A hinged plate feels the meat beside a 120 mm disc knife and sets the slice. Datum: the hinge axis, with x from the knife's centre and forward toward the meat.

- The knife's lowest point is level with the axis, 15.5 mm forward. The slice is then 3.5 mm. From there the knife can be set up to 3 mm back or 7 mm forward, along a shaft that rises toward the meat by 16 degrees.
- Left: a flat tang, 3.6 x 8 mm, from x = -88 to -85, turns a sensor.
- Right: a retractable 6 mm pin holds the plate at x = 120.5 to 123.
- A fixed 5 mm pin, 16 mm behind the axis on the right, limits the swing to 15 degrees each way. At rest, the sensor's spring holds the plate at one end of this swing, with its lower edge toward the meat.
- A fixed 4 mm pin starts at x = 123.3. With the plate at rest it lies 18 mm behind and 14 mm below the axis, in the plate's own frame. Only at rest may the plate slide right, off its tang.

Meat pushes with 30 N, or 150 N in a stall. It is washed daily; 150 a year.

One folded U does the whole job: a face for the meat and two ears for the hinge. I cut it from 3 mm stainless 304 and bend it twice.

The face is 12 mm forward of the axis, which gives 15.5 - 12 = 3.5 mm of slice. It runs from 12 mm above the axis to 35 mm below. A notch in its upper edge goes down to 6 mm below the axis and clears the disc.

The left ear has a 3.8 x 8.2 mm slot for the tang, the right ear a 6.2 mm hole. A fork, 13.3 mm wide, meets the 5 mm pin at 15 degrees either way. A separate notch, 4.8 mm wide, lines up with the 4 mm pin only at rest.

Under the notch, 29 mm of face remain. A central 30 N gives 36 MPa there. A stall of 150 N gives about 180 MPa, some 30 MPa below the yield of 304. The stall sets the sheet: at 2.5 mm it would give about 260 MPa, some 50 MPa above the yield, so the plate would stay bent and the slices would come out thicker.

CAD program (build123d, mm):

```python
"""Follower."""

import math
from build123d import *

CUT = Mode.SUBTRACT
FOLLOWER_SWING = 15
PIVOT_Y = -246
FOLLOWER_FACE = -234
FOLLOWER_X0 = -88
FOLLOWER_X1 = 123
FOLLOWER_T = 3  # a stall would leave 2.5 bent
STOP_ARM = 16
KEEPER = (-18, -14)
WAYS = {"+X": (1, 0, 0), "-X": (-1, 0, 0), "+Y": (0, 1, 0), "-Y": (0, -1, 0), "+Z": (0, 0, 1), "-Z": (0, 0, -1)}


def sin(degrees):
    return math.sin(math.radians(degrees))


def point(axis, level, u=0, v=0):
    """The point at that level on the axis; u and v are the other two coordinates, in the order x, y, z."""
    return Vector({"X": (level, u, v), "Y": (u, level, v), "Z": (u, v, level)}[axis[-1]])


def facing(way, origin=(0, 0, 0)):
    """A place whose z axis points that way."""
    return Plane(origin, x_dir=(0, 1, 0) if way[-1] == "X" else (1, 0, 0), z_dir=WAYS[way]).location


def outline(points):
    """A sketch through the corners (u, v), or (u, v, radius)."""
    with BuildSketch() as sketch:
        with BuildLine():
            Polyline(*[p[:2] for p in points], close=True)
        make_face()
        for u, v, radius in [p for p in points if len(p) > 2 and p[2]]:
            fillet(sketch.vertices().sort_by_distance((u, v, 0))[0], radius)
    return sketch.sketch


def bent(points, t, radius=None):
    """The corners of a folded section: one face runs through the points, and the metal lies to their left."""
    line, radius = [Vector(*p) for p in points], radius or t
    ways = [(b - a).normalized() for a, b in zip(line, line[1:])]
    near, far = [], []
    for p, a, b in zip(line, ways[:1] + ways, ways + ways[-1:]):
        turn, q = a.cross(b).Z, p + Vector(-a.Y - b.Y, a.X + b.X) * (t / (1 + a.dot(b)))
        radii = (0, 0) if abs(turn) < 1e-6 else (radius + t, radius) if turn > 0 else (radius, radius + t)
        near.append((p.X, p.Y, radii[0]))
        far.append((q.X, q.Y, radii[1]))
    return near + far[::-1]


def prism(axis, points, start, end, mode=Mode.ADD, place=Location()):
    """An outline, extruded along the axis from start to end."""
    plane = {"X": Plane.YZ, "Y": Plane.XZ, "Z": Plane.XY}[axis]
    face = place * Pos(point(axis, start)) * plane.location * outline(points)
    extrude(face, end - start, dir=(place * Pos(point(axis, 1))).position - place.position, mode=mode)


def folded(axis, points, t, start, end, radius=None, place=Location()):
    """Folded sheet whose bends run along the axis."""
    prism(axis, bent(points, t, radius), start, end, place=place)


def block(x0, x1, y0, y1, z0, z1, mode=Mode.ADD):
    with Locations(((x0 + x1) / 2, (y0 + y1) / 2, (z0 + z1) / 2)):
        Box(abs(x1 - x0), abs(y1 - y0), abs(z1 - z0), mode=mode)


def rods(axis, points, d, start, end, mode=Mode.ADD):
    with Locations(*[facing("+" + axis, point(axis, (start + end) / 2, *p)) for p in points]):
        Cylinder(d / 2, abs(end - start), mode=mode)


def rod(axis, d, start, end, mode=Mode.ADD):
    rods(axis, [(0, 0)], d, start, end, mode)


def bore(axis, d, start, end):
    rod(axis, d, start, end, CUT)


TANG_HALF = 1.8

with BuildPart() as part:
    face, ear = FOLLOWER_FACE - PIVOT_Y, -STOP_ARM - 6
    folded("Z", [(FOLLOWER_X1, ear), (FOLLOWER_X1, face), (FOLLOWER_X0, face), (FOLLOWER_X0, ear)], FOLLOWER_T, -35, 12)
    prism("Y", [(-55, 12), (-25, -6, 10), (25, -6, 10), (55, 12)], 0, face, CUT)  # gauge edge under the blade
    block(FOLLOWER_X0, FOLLOWER_X0 + FOLLOWER_T, -TANG_HALF - 0.1, TANG_HALF + 0.1, -4.1, 4.1, CUT)
    bore("X", 6.2, FOLLOWER_X1 - FOLLOWER_T, FOLLOWER_X1)
    reach = STOP_ARM * sin(FOLLOWER_SWING) + 2.5
    block(FOLLOWER_X1 - FOLLOWER_T, FOLLOWER_X1, ear, 4.5 - STOP_ARM, -reach, reach, CUT)  # fork round the stop pin
    # This notch passes the keeper only at rest, so the meat can't push the follower off its tang
    block(FOLLOWER_X1 - FOLLOWER_T, FOLLOWER_X1, ear, KEEPER[0] + 2.4, KEEPER[1] - 2.4, KEEPER[1] + 2.4, CUT)

result = part.part
```
